On a robot's forearm, this cover closes in the wrist's belt drive while letting a technician see the belt run over its idler. The datum lies on the forearm's centreline, 313 mm behind the wrist's bend axis; z is the height over the flat joint face. That face spans x 106 to 368 and y −53 to 52, with M3 threads at (140, 45.5), (110.5, 0), (136, −40.5), (247, 46), (244, −39.5), (344, 36) and (340, −41.5). The wrist pulley at (313, 0) is 7.3 mm high and its belt Ø26.4. The motor's shaft, near (176, 0), is 14.5 mm high, and the idler's screw at (253, 14) 10.7 mm. Belt and idler touch near (252, 2.5), where a clear pane of 29 × 24 × 1.5 mm will be glued in. When the arm folds, the cover enters a recess that allows 24.5 mm over the face. It takes knocks only, indoors; 400 a year.

The drive is twice as high at the motor as at the wrist, so the crown slopes by 3.5°. It is 11.5 mm high at the wrist axis and rises to about 23 mm at the rear, inside the 24.5 mm recess. With a 3.3 mm wall this leaves 2 mm over the motor's shaft.

The slope would bring the ceiling down almost onto the front of the wrist pulley. A Ø34 relief is therefore milled there to a height of 8.6 mm, which gives 1.3 mm over the pulley and leaves a wall of 2.9 mm at the wrist axis and 1.9 mm at the relief's front edge.

The viewing opening is a 21 × 16 mm slot with a bevelled outer edge. Behind it a rebate, 0.3 mm larger than the pane all round, stops at 12.9 mm, so the pane is glued in from inside, against a lip 4.3 mm wide.

Sand-cast A356 suits this curved shell with its seven bosses. The screws clamp 3.5 mm, so their 3 mm heads stay below the crown, which is only 9.6 mm high at the wrist end's screws.

CAD program (CadQuery, mm):

```python
"""Near forearm cover."""

import math
from itertools import accumulate
import cadquery as cq

FOREARM_LENGTH = 313
CLEARANCE = {2: 2.4, 2.5: 2.9, 3: 3.4, 4: 4.5, 5: 5.5, 10: 11}
STOCK = 2

PULLEY_RELIEF = (34, 8.6)  # milled in the cover: diameter, height
COVER_WALL = 3.3
THIN_COVER_GRIP = 3.5
SCALLOP_D = 9
COVER_BOSS_R = 7.3
FOREARM_RIM = [(106, 0), (109, -17.5), (118, -33.5), (133, -44), (155, -43.5), (195, -41), (239, -43.5), (279, -49), (313, -53), (340, -47), (360, -29), (368, -2),
               (362, 23), (345, 41), (318, 48.5), (283, 49.5), (246, 50.5), (195, 51), (163, 52), (139, 49.5), (121, 37), (109.5, 19)]
FOREARM_CROWN = [(128, 0), (129, -9), (132, -17), (141, -23), (158, -25), (195, -25), (239, -29), (279, -36), (313, -41), (334, -36), (349, -22), (355, -2),
                 (350, 18), (337, 32), (317, 38), (283, 37), (246, 33), (195, 29), (160, 30), (143, 29), (133, 22), (129, 11)]
FOREARM_SCREWS = [(140, 45.5), (110.5, 0), (136, -40.5), (247, 46), (244, -39.5), (344, 36), (340, -41.5)]
FOREARM_RIM_Y = 36
WRIST_WIDTH = 95
FOREARM_TAPER = 3.5
COVER_HEIGHT = WRIST_WIDTH / 2 - FOREARM_RIM_Y
COVER_BULGE = (0.06, 0.94)
OPENING_AT, OPENING, OPENING_BEVEL = (252, 2.5), (21, 16), 13.7  # its edge is bevelled from this height on
PANE_LAP = 4
PANE_SEAT = 12.9
PANE_PLAY = 0.3


def inset(outline, distance):
    """The points of a smooth closed outline, moved inward."""
    points = [cq.Vector(*p) for p in outline]
    sense = math.copysign(1, sum(a.cross(b).z for a, b in zip(points, points[1:] + points[:1])))
    moved = []
    for a, p, b in zip(points[-1:] + points, points, points[1:] + points[:1]):
        before, after = p - a, b - p
        along = (before * (1 / before.Length ** 2) + after * (1 / after.Length ** 2)).normalized() * (sense * distance)
        moved.append((p.x - along.y, p.y + along.x))
    return moved


def blend(first, second, share):
    return [(a + (c - a) * share, b + (d - b) * share) for (a, b), (c, d) in zip(first, second)]


def sections(rings):
    """Wires for a loft: a closed spline through each ring of points, in arcs of six points that answer to each other."""
    steps = [0, *accumulate(math.dist(a, b) for a, b in zip(rings[0], rings[0][1:] + rings[0][:1]))]
    last = len(steps) - 1
    joins = [*range(0, last - 1, 6), last]
    wires = []
    for ring in rings:
        points = [cq.Vector(*p) for p in ring]
        curve = cq.Edge.makeSpline(points, periodic=True, parameters=steps)._geomAdaptor()
        points.append(points[0])
        arcs = []
        for i, j in zip(joins, joins[1:]):
            a, b = steps[i], steps[j]
            arcs.append(cq.Edge.makeSpline(
                points[i:j + 1],
                tangents=[cq.Vector(curve.DN(u, 1)) * (b - a) for u in (a, b)],
                parameters=[(u - a) / (b - a) for u in steps[i:j + 1]],
                scale=False,
            ))
        wires.append(cq.Wire.assembleEdges(arcs))
    return wires


def pillow(wall=0):
    """A loft from the cover's rim to its crown, beginning under the joint face."""
    knee = blend(FOREARM_RIM, FOREARM_CROWN, COVER_BULGE[0])
    rim, knee, crown = inset(FOREARM_RIM, wall - 0.3), inset(knee, wall), inset(FOREARM_CROWN, wall / 3)
    low, rings = -STOCK - bool(wall), []
    for t in (k / 6 for k in range(7)):
        outline = blend(blend(rim, knee, t), blend(knee, crown, t), t)
        rise = 2 * t * (1 - t) * COVER_BULGE[1] + t * t
        rings.append([(x, y, low + rise * (COVER_HEIGHT - wall - low + (FOREARM_LENGTH - x) * math.tan(math.radians(FOREARM_TAPER)))) for x, y in outline])
    return cq.Workplane(obj=cq.Solid.makeLoft(sections(rings)))


def forearm_opening(z=0, grown=0):
    length, width = [side + 2 * grown for side in OPENING]
    return cq.Workplane("XY", origin=(*OPENING_AT, z)).slot2D(length, width)


# Round bosses that stand on the screw points
boss = cq.Solid.makeCone(COVER_BOSS_R, COVER_BOSS_R + 50 * math.tan(math.radians(2)), 50)
bosses = (
    cq.Workplane("XY", origin=(0, 0, -2 * STOCK))
    .pushPoints(FOREARM_SCREWS)
    .eachpoint(lambda place: boss.moved(place))
)
room = pillow(COVER_WALL).cut(bosses)
below = cq.Workplane("XY", origin=(0, 0, -10)).box(1000, 1000, 10, centered=(True, True, False))

# Screw seats and screw holes
closed = (
    pillow()
    .cut(room)
    .cut(below)
    .copyWorkplane(cq.Workplane("XY", origin=(0, 0, THIN_COVER_GRIP + 30)))
    .pushPoints(FOREARM_SCREWS)
    .cboreHole(CLEARANCE[3], SCALLOP_D, 30)
)

pulley_relief = (
    cq.Workplane("XY", origin=(FOREARM_LENGTH, 0, PULLEY_RELIEF[1] - STOCK))
    .circle(PULLEY_RELIEF[0] / 2)
    .extrude(STOCK)
)

cover = (
    closed
    .cut(forearm_opening().extrude(30))
    .cut(forearm_opening(grown=PANE_LAP + PANE_PLAY).extrude(PANE_SEAT))
    .cut(forearm_opening(OPENING_BEVEL).extrude(4, taper=-45))
    .cut(pulley_relief)
)

result = cover
```
